A pilot valve in an air regulator opens when its coil lifts this plunger off a 0.8 mm seat, against 0.5 N of air pressure and a 0.6 N spring, in pulses near 50 Hz. Above the seat, a fixed magnetic core ends at 14.2 mm; the plunger slides in a 6.1 mm brass tube between the two and must lift by 0.3 mm. It carries a bonded rubber tip, 3 mm across and 1 thick, that sinks 0.1 mm onto the seat, and a spring 2.2 mm across that is 7 mm long with the valve shut and pushes against the core. The air is dry but may bring some moisture, and each regulator has two such valves, so 20,000 are needed a year.

The coil can pull only on magnetic metal, and plating would rub off in the tube. Stainless 430 is magnetic and resists rust unplated. The part is round, so it is turned from bar and drilled from both ends.

It is 14 mm long. With the tip 0.1 mm into the seat, that leaves 14.2 + 0.1 − 14 = 0.3 mm to the core, which is the lift. The diameter is 5.9 mm: 0.1 mm of play all round lets it slide freely while keeping the magnetic gap small.

A pocket 3 mm across and 1 mm deep takes the rubber tip, flush with the end. The spring sits in a 2.5 mm hole 6.7 mm deep at the other end. That is its length with the valve open, so the plunger meets the core with its full ring face. Both outer edges have 0.3 mm chamfers.

The model, in CadQuery:

```python
"""Plunger."""

import cadquery as cq

PLUNGER_D = 5.9
PLUNGER_L = 14
PLUNGER_LIFT = 0.3
TIP_D = 3
TIP_T = 1
PLUNGER_BORE = 2.5
RETURN_L = 7
PLUNGER_CHAMFER = 0.3

plunger = (
    cq.Workplane("XY")
    .circle(PLUNGER_D / 2)
    .extrude(PLUNGER_L)
    .edges("%CIRCLE")
    .chamfer(PLUNGER_CHAMFER)
    .faces("<Z")
    .workplane()
    .hole(TIP_D, TIP_T)
    .faces(">Z")
    .workplane()
    .hole(PLUNGER_BORE, RETURN_L - PLUNGER_LIFT)
)

result = plunger
```
